This is the moving half of a contactor's AC magnet. It travels 8.5 mm and lands on a fixed core with three poles, 24 deep and 50 across in all: 14 wide in the middle, 7 at the ends. The core's middle pole lies 0.2 lower than the outer two, which set the pole plane, so that the magnet doesn't stick. The flux is 0.375 mWb. When closed, the plastic slide that carries it lies 28.5 above the pole plane. That slide is 11 thick and has two tenons 1 high, and two cheeks 24.3 apart that take the armature's 24 between them; a flat key, 5 x 1 with barbs 6 across, crosses 4 below the slide's face. The coil former reaches 11.5 above the pole plane, with a bore of 26.4 x 16.4 and flanges 33.5 wide. A return spring, 34 across, stands on the former, needs 10 of height when closed, and pushes back with up to 13 N. Make 40,000 a year.

Like any iron in alternating flux, it is built from thin sheets: 0.5 mm silicon steel, stamped, bonded into a stack of 24 and ground on the pole faces. There are no rivets, interlocks or welds, so without a bond nothing would hold the sheets together for grinding or landing. The steel is ordered with a bonding varnish on both faces, and the stack is baked under pressure to 24 ahead of the grinding. The varnish adds about 0.01 to each sheet: 48 sheets would come to 24.5 and not enter between the cheeks, so the stack has 47, which come to 24.0.

The legs are 21.5 long, so the poles meet inside the coil, where less flux leaks past the gap. The middle leg runs 1.2 clear of the bore all round and can't rub on the former. The outer legs stand 36 apart, which clears the flanges by 1.25 and the spring by 1.

The yoke is 7 thick. It takes half the flux over 24 x 7 mm, at 1.1 T, the same as the legs, and gives the spring its 10 of height.

A notch 11.2 wide and 1.2 deep in the back takes the slide's tenons and fixes the position along the yoke. It runs through the whole stack, so the other way the slide's cheeks hold the armature, with 0.3 of play. A slot of 6.2 x 1.2 lets the key's barbs pass. Both lie over the middle leg, where the yoke has iron to spare.

The model, in OpenSCAD:

```openscad
// Armature, drawn with the magnet open: its pole faces lie at z = 33.5,
// and the core's pole plane at z = FACE_Z = 25.

$fn = 96;

SLIP = 0.2;
GAP = 6.4;
WIPE = 2.1;
STROKE = GAP + WIPE;
STACK = 24;  // 47 sheets of 0.5, bonded with varnish
CORE_L = 50;
TONGUE = 14;
WINDOW = 11;
FACE_Z = 25;
YOKE_Z = 55;
FOOT_Z = 62;
KEY_W = 5;
KEY_T = 1;
KEY_Z = 58;
KEY_BARB = 0.5;
TENON = 1;
CARRIER_T = 11;
eps = 0.01;

// A rectangle centred on y, from start to end in height.
module pad(width, start, end, y = 0) {
    translate([y - width / 2, start])
        square([width, end - start]);
}

module profile() {
    difference() {
        pad(CORE_L, FACE_Z + STROKE, FOOT_Z);

        // windows on both sides of the tongue
        for (s = [-1, 1])
            pad(WINDOW, FACE_Z, YOKE_Z, y = s * (TONGUE + WINDOW) / 2);

        // carrier groove
        pad(CARRIER_T + SLIP, FOOT_Z - TENON - SLIP, FOOT_Z + eps);

        // key slot
        translate([0, KEY_Z])
            square([KEY_W + 2 * KEY_BARB + SLIP, KEY_T + SLIP], center = true);
    }
}

module armature() {
    rotate([90, 0, 90])
        linear_extrude(height = STACK, center = true)
            profile();
}

armature();
```
